A cable duct on a router's plunge motor is held by clamping it round two of the motor's round spacers. The duct forms the rear half of the clamp; the front half is wanted.

Datum: the motor's front face and shaft axis.

- Spacers: 6 mm in diameter, 20 mm long, standing on the motor's face. Both are 15.5 mm behind the axis, 31 mm apart.
- The duct's half ends just behind the spacers' centre line. It has pilot holes for 2.9 mm screws 47.4 mm apart, 5.7 mm from the motor's face.
- A round boss on the motor, 22 mm across, stands 2 mm high round the shaft.
- Other parts begin 4.3 mm behind the axis.
- Load: the pull of four light cables in motion, and a tug by hand.
- The motor's case may reach 67 °C.
- 100 a year.

This is a short bar with two half-round seats for the spacers and a screw lug at each end. It is 6.8 mm wide and starts 2.3 mm from the motor's face, so it passes the 2 mm boss without touching it.

The seats stop 0.15 mm short of the spacers' centre line. The screws therefore close on the spacers before the two halves meet, and the clamp grips. The lugs have 3.2 mm clearance holes, so the thread forms only in the duct.

The thinnest plastic is beside the screw holes, 1.8 mm, where the screws only press on it. The bar bends most easily in front of each spacer, where it is 3.5 mm thick. A rib 1.5 mm thick and 41 mm long runs across both seats and makes it 5 mm, about 2.9 times as stiff: (5 / 3.5)³. Its front is 7.5 mm behind the axis, inside the free room.

It is PETG, printed solid on its side, so that the layers run along the bar and carry the bending. PETG softens near 80 °C, so the strap keeps its shape on a motor at 67 °C. Under lasting pressure it creeps at that heat, though, and the grip slackens: the screws need tightening again after the first warm runs. Even when slack, the two halves stay closed round the spacers.

The part in CadQuery (millimetres):

```python
"""Duct strap."""

import cadquery as cq

MOTOR_HOLES = 31
SPACER_D = 6
BOARD_HOLE = 3.2
SADDLE_D, SADDLE_GAP, LUG_X, LUG_Z, LUG_W = 13, 0.3, -5.7, 23.7, 6.8
STRAP_RIB_T, STRAP_RIB_L = 1.5, 41

axis_y = -MOTOR_HOLES / 2
split, back = axis_y + SADDLE_GAP / 2, (SADDLE_D - MOTOR_HOLES) / 2
side_plane = cq.Workplane("YZ", origin=(LUG_X - LUG_W / 2, 0, 0))
back_plane = cq.Workplane("XZ", origin=(LUG_X, back, 0))

# Half of the clamp round the two rear motor spacers, on the +y side of them.
saddle = (
    side_plane.center(axis_y, 0)
    .slot2D(MOTOR_HOLES + SADDLE_D, SADDLE_D, 90)
    .extrude(LUG_W)
)
below_split = cq.Workplane("XY").box(LUG_W, SADDLE_D, 2 * LUG_Z).translate(
    (LUG_X, split - SADDLE_D / 2, 0)
)
lugs = back_plane.slot2D(2 * LUG_Z + LUG_W, LUG_W, 90).extrude(back - split)
spacers = (
    cq.Workplane("YZ", origin=(LUG_X - LUG_W / 2, axis_y, 0))
    .pushPoints([(0, -MOTOR_HOLES / 2), (0, MOTOR_HOLES / 2)])
    .circle(SPACER_D / 2)
    .extrude(LUG_W)
)
screws = (
    cq.Workplane("XZ", origin=(LUG_X, back, 0))
    .pushPoints([(0, -LUG_Z), (0, LUG_Z)])
    .circle(BOARD_HOLE / 2)
    .extrude(SADDLE_D)
)
half = saddle.cut(below_split).union(lugs).cut(spacers).cut(screws)

rib = cq.Workplane("XY").box(LUG_W, STRAP_RIB_T, STRAP_RIB_L).translate(
    (LUG_X, back + STRAP_RIB_T / 2, 0)
)
strap = half.union(rib)

result = strap
```
